A tension spring turns the front wheels of our wrapping robot toward the load. Its fixed end hooks into an M8 eye bolt, and I need the post that anchors this bolt to the steel deck. Zero is the deck's top, straight under the middle of the eye.

The eye's middle is 106 mm up and the bolt lies level. The eye is 18 mm across. A nut bears on the post from each side, the inner one 17 mm behind the eye's middle, and the fitter turns both to set the tension. The spring is 52 mm across, and its coils end 12 mm in front of the eye's middle. It pulls with up to 880 N, swinging a few degrees sideways as the wheels turn. One per robot, 250 a year.

At 106 mm height, 880 N bends the post with 93 N m at the deck. A flat bar of 40 x 4 mm has only 107 mm³ to resist it and would see 870 MPa. A channel of 40 x 30 x 4 mm has 1,650 mm³ at its flange tips, which brings it down to 56 MPa.

The channel's back faces away from the spring and takes the bolt through a 9 mm hole. Its flanges reach forward to the eye's front edge, 32 mm apart inside, and end 3 mm short of the coils. So the eye sits between them with room to turn.

The post is 120 mm long, 14 mm above the bolt. It is sawn from S235 channel, drilled once and welded to the deck, which is all the work 250 pieces should need.

CAD program (FreeCAD, mm):

```python
"""Spring post. The nuts on its eye bolt set the steering spring's tension.

The origin lies on the deck's top under the outer face of the channel's back, 21 mm behind the eye's middle. The spring lies toward +y.
"""

import FreeCAD as App
import Part
from FreeCAD import Vector

UP = Vector(0, 0, 1)
RIGHT = Vector(0, 1, 0)
CLEAR = {3: 3.4, 4: 4.5, 5: 5.5, 6: 6.6, 8: 9, 10: 11}
DECK_Z, DECK_T = 205, 10
DECK_TOP = DECK_Z + DECK_T
BOSS_H = 75
LEVER_Z, LEVER_T = DECK_Z + BOSS_H + 2, 12
HOOK_H = 27
SPRING_POST = (40, 30, 4)


def outline(*points):
    """The face inside a closed wire through points (x, y)."""
    spots = [Vector(x, y, 0) for x, y in points]
    return Part.Face(Part.makePolygon(spots + spots[:1]))


def channel(w, h, wall):
    return outline((-w / 2, 0), (w / 2, 0), (w / 2, h), (w / 2 - wall, h), (w / 2 - wall, wall), (wall - w / 2, wall), (wall - w / 2, h), (-w / 2, h))


height = LEVER_Z + LEVER_T + HOOK_H - DECK_TOP
post = channel(*SPRING_POST).extrude(UP * (height + 14))
post = post.cut(Part.makeCylinder(CLEAR[8] / 2, SPRING_POST[2], Vector(0, 0, height), RIGHT))

result = post
Part.show(result)
```
